- Covers the belts and linkage on one side of a small farm machine; four hand levers pass up through it.
- Datum: the outer face of the side skirt, at the seam with the next deck panel. Distances run inward, then forward.
- Bounds: hood skin at 245 mm inward, front skirt's face at 697 mm forward.
- M6 threads in the frame: 17 inward at 122, 332 and 592; 215 inward at 27, 222 and 667.
- Levers: 12 mm rods, 143 inward at 434, 494, 554 and 614. Each swings sideways, about 26 mm either way at deck level.
- Load: a leaning hand, about 200 N. Nobody stands on it.
- Rain, soil, vibration.
- 300 a year.

The frame already supports the panel along its outer edge and at three cross arms, so it can stay flat. It is laser-cut from 2 mm DC01 and painted, with no bends and no tool.

The sheet is 246 × 696.5 mm. It covers the top edges of the skirts, tucks 1 mm under the hood's skin and leaves half of a 1 mm seam at the rear. Six 7 mm holes give the M6 screws 1 mm of play for a welded frame.

Each lever has its own gate, 110 mm long across the deck. The rod needs about 33 mm each way including its radius, so some 22 mm stay free at both ends. All four gates are 18 mm wide, 3 mm more than the rod on each side, which keeps most soil out. The foremost lever too swings only sideways, so it needs no wider gate. One of 72 mm would let a hand through, with running belts about 110 mm from its edge. A width of 18 mm stops a hand, but not a finger: behind a slot of 12 to 20 mm, ISO 13857 asks for 120 mm to moving parts, and from the nearest gate it is about 104 mm to the belts and 75 mm to their pulley. So a fixed plate must also stand under the deck, between the gates and the pulley, with close holes for the four rods of the linkage. The model below is of the deck alone and still lacks this plate. All gate corners have 8 mm radii.

The model, in FreeCAD:

```python
"""Front deck.

x runs inward and y forward; the brief's datum lies at x = -490, y = 98. The sheet's underside is at z = 0.
"""

import FreeCAD as App
import Part
from FreeCAD import Vector

SHEET_T = 2
BAR = 30
HOOD_X = (-245, 285)
SEAM = 1
SKIRT_X = -490
DECK_Y = (-490, 795)
DECK_SEAM_Y = 98
SKIRT_RAIL_X = SKIRT_X + SHEET_T + BAR / 2
DECK_ARM_YS = (-400, 125, 320, 765)
DECK_SCREW_X = -275
DECK_SCREW_YS = (-370, -150, 60, 220, 430, 690)
LEVER_X = -325
LEVER_YS = (532, 592, 652, 712)
GATE = (110, 18)  # too narrow for a hand
STEM_OFFSET = 22
THROUGH = 400


def rectangle(xs, ys, radius):
    """A block of the sheet's thickness with rounded corners."""
    box = Part.makeBox(xs[1] - xs[0], ys[1] - ys[0], SHEET_T, Vector(xs[0], ys[0], 0))
    corners = [e for e in box.Edges if e.BoundBox.ZLength > SHEET_T / 2]
    return box.makeFillet(radius, corners)


def drill(points, d):
    """Holes right through, along z."""
    return [Part.makeCylinder(d / 2, THROUGH, Vector(x, y, -THROUGH / 2)) for x, y in points]


def deck_screws(ys):
    screws = [(SKIRT_RAIL_X, y) for y in DECK_SCREW_YS] + [(DECK_SCREW_X, y) for y in DECK_ARM_YS]
    return [(x, y) for x, y in screws if ys[0] < y < ys[1]]


def lever_gate(x, y, size):
    return rectangle((x - size[0] / 2, x + size[0] / 2), (y - size[1] / 2, y + size[1] / 2), 8)


FRONT_DECK_Y = (DECK_SEAM_Y + SEAM / 2, DECK_Y[1])

deck = rectangle((SKIRT_X, HOOD_X[0] + 1), FRONT_DECK_Y, 3)
deck = deck.cut(drill(deck_screws(FRONT_DECK_Y), 7))
deck = deck.cut([lever_gate(LEVER_X - STEM_OFFSET, y, GATE) for y in LEVER_YS])

result = deck
Part.show(result)
```
